We need the right side wall of a benchtop centrifuge, 400 a year. Its outer face lies at x 739; y runs back from the machine's front, z up from the bench.

- Below: a steel deck at z 20 with M4 threads at x 727, y 170, 370 and 570.
- In front: plastic bosses ending at y 127, x 727, z 70, 150, 210 and 315, screwed from behind.
- Behind: a flat panel at y 615.5, whose M4 screws enter at x 727, z 90 and 270.
- Above: a shelf resting at z 332 with a 3.6 kg rotor on it. Its lugs hang inside the wall to z 315 and are screwed from outside at y 170 and 400, z 322.
- A USB socket at y 220, z 250, with M3 screws 15 mm to either side.
- The vacuum pump's drain (y 440, z 57), sight glass (z 95) and filler (y 460, z 185) need a hand's access. A 200 mm square hatch closes it, with M4 screws at y 440±92, z 130±92.

Users wipe it with 70% ethanol.

Flat neighbours on three sides suggest a shallow tray: 1.5 mm DC01 steel, laser cut, bent and powder coated against wiping.

The front, rear and bottom edges turn in by 22 mm. That puts the screws, 12 mm in from the outer face, well clear of the bends, and stiffens the sheet. The top edge stays plain, because a flange there would run into the shelf's lugs; the shelf rests directly on the edge.

A 170 mm square opening spans z 45 to 215, so drain, sight glass and filler all lie within it. The 200 mm hatch overlaps it by 15 mm all round. Its four screws, and the two from the rear panel, go into clinch nuts in 5.4 mm holes, since 1.5 mm of steel holds only two turns of an M4 thread.

The USB plug has a 16 × 9 mm window. At the corners the flanges stop 3 mm short of the outline, so they don't meet when bent.

CAD program (FreeCAD, mm):

```python
"""Right panel, lying on its outer face: x is the machine's -y, y is its z, and z runs inward from its x 739."""

import math
import FreeCAD as App
import Part
from FreeCAD import Vector

WIDTH, DEPTH, DECK, SEAM = 739, 617, 20, 340  # DECK: top of the chassis; SEAM: where the top cover begins
RIGHT_RETURN = 127  # how far the front mouldings wrap round the side
SHELF_T = 8
PANEL_T = 1.5
FLANGE = 22
BACK = DEPTH - PANEL_T
FRONT_RIBS = [(WIDTH - 12, RIGHT_RETURN, 70), (WIDTH - 12, RIGHT_RETURN, 150)]
FASCIA_RIBS = [(WIDTH - 12, RIGHT_RETURN, 210), (WIDTH - 12, RIGHT_RETURN, 315)]
LUG_Z = 322
SHELF_SIDE_LUGS = [(WIDTH - PANEL_T, y, LUG_Z) for y in (170, 400)]
PANEL_SCREWS_Y = (170, 370, 570)
REAR_NUTS = [(WIDTH - 12, BACK, z) for z in (90, 270)]
PUMP_AT = (640, 440)
HATCH_HOLE = 170
HATCH_Z = 130
HATCH_SCREW = 92
USB_Y, USB_Z, USB_SCREW_Y = 220, 250, 15
UP = Vector(0, 0, 1)
LEFT = Vector(-1, 0, 0)
RIGHT = Vector(1, 0, 0)
FORE = Vector(0, -1, 0)
AFT = Vector(0, 1, 0)


def block(x, y, z):
    """A box from its extents."""
    return Part.makeBox(x[1] - x[0], y[1] - y[0], z[1] - z[0], Vector(x[0], y[0], z[0]))


def flange(start, way, run, t, height):
    """A bend and its upright, facing way, from start along run."""
    def point(out, up):
        return start + way * out + UP * up

    def bend(r):
        s = r * math.sqrt(0.5)
        return Part.Arc(point(0, 2 * t - r), point(s, 2 * t - s), point(r, 2 * t)).toShape()

    upright = Part.makePolygon([point(2 * t, 2 * t), point(2 * t, height), point(t, height), point(t, 2 * t)])
    end = Part.makeLine(point(0, t), point(0, 0))
    profile = Part.Wire([bend(2 * t)] + upright.Edges + [bend(t), end])
    return Part.Face(profile).extrude(run)


def folded(x, y, t, height):
    """A sheet from its outer extents, with flanges to the left, right and fore."""
    x0, x1 = x[0] + 2 * t, x[1] - 2 * t
    y0, y1 = y[0] + 2 * t, y[1]
    flat = block((x0, x1), (y0, y1), (0, t))
    return flat.multiFuse([
        flange(Vector(x0, y0, 0), LEFT, Vector(0, y1 - y0, 0), t, height),
        flange(Vector(x1, y0, 0), RIGHT, Vector(0, y1 - y0, 0), t, height),
        flange(Vector(x0, y0, 0), FORE, Vector(x1 - x0, 0, 0), t, height),
    ]).removeSplitter()


def panel_holes(places, along, d):
    """Drills for holes through the sheet, from the product's frame into the panel's own."""
    way = Vector(-along.y, along.z, -along.x)
    return [Part.makeCylinder(d / 2, PANEL_T, Vector(-y, z, WIDTH - x), way) for x, y, z in places]


PANEL_FEET = [(WIDTH - 12, y, DECK) for y in PANEL_SCREWS_Y]
USB_SCREWS = [(WIDTH, USB_Y + y, USB_Z) for y in (-USB_SCREW_Y, USB_SCREW_Y)]
HATCH_SCREWS = [(WIDTH, PUMP_AT[1] + y, HATCH_Z + z) for y in (-HATCH_SCREW, HATCH_SCREW) for z in (-HATCH_SCREW, HATCH_SCREW)]

panel = folded((-BACK, -RIGHT_RETURN), (DECK, SEAM - SHELF_T), PANEL_T, FLANGE)

cutters = panel_holes(PANEL_FEET, UP, 4.5)
cutters += panel_holes(FRONT_RIBS + FASCIA_RIBS, AFT, 4.5)
cutters += panel_holes(REAR_NUTS, FORE, 5.4)
cutters += panel_holes(SHELF_SIDE_LUGS, RIGHT, 4.5)
cutters += panel_holes(USB_SCREWS, LEFT, 3.4)
cutters += panel_holes(HATCH_SCREWS, LEFT, 5.4)
cutters.append(block((-USB_Y - 8, -USB_Y + 8), (USB_Z - 4.5, USB_Z + 4.5), (0, PANEL_T)))

hatch = Part.makeBox(HATCH_HOLE, HATCH_HOLE, PANEL_T, Vector(-PUMP_AT[1] - HATCH_HOLE / 2, HATCH_Z - HATCH_HOLE / 2, 0))
corners = [e for e in hatch.Edges if e.BoundBox.ZLength > PANEL_T / 2]
cutters.append(hatch.makeFillet(10, corners))

result = panel.cut(cutters).removeSplitter()
Part.show(result)
```
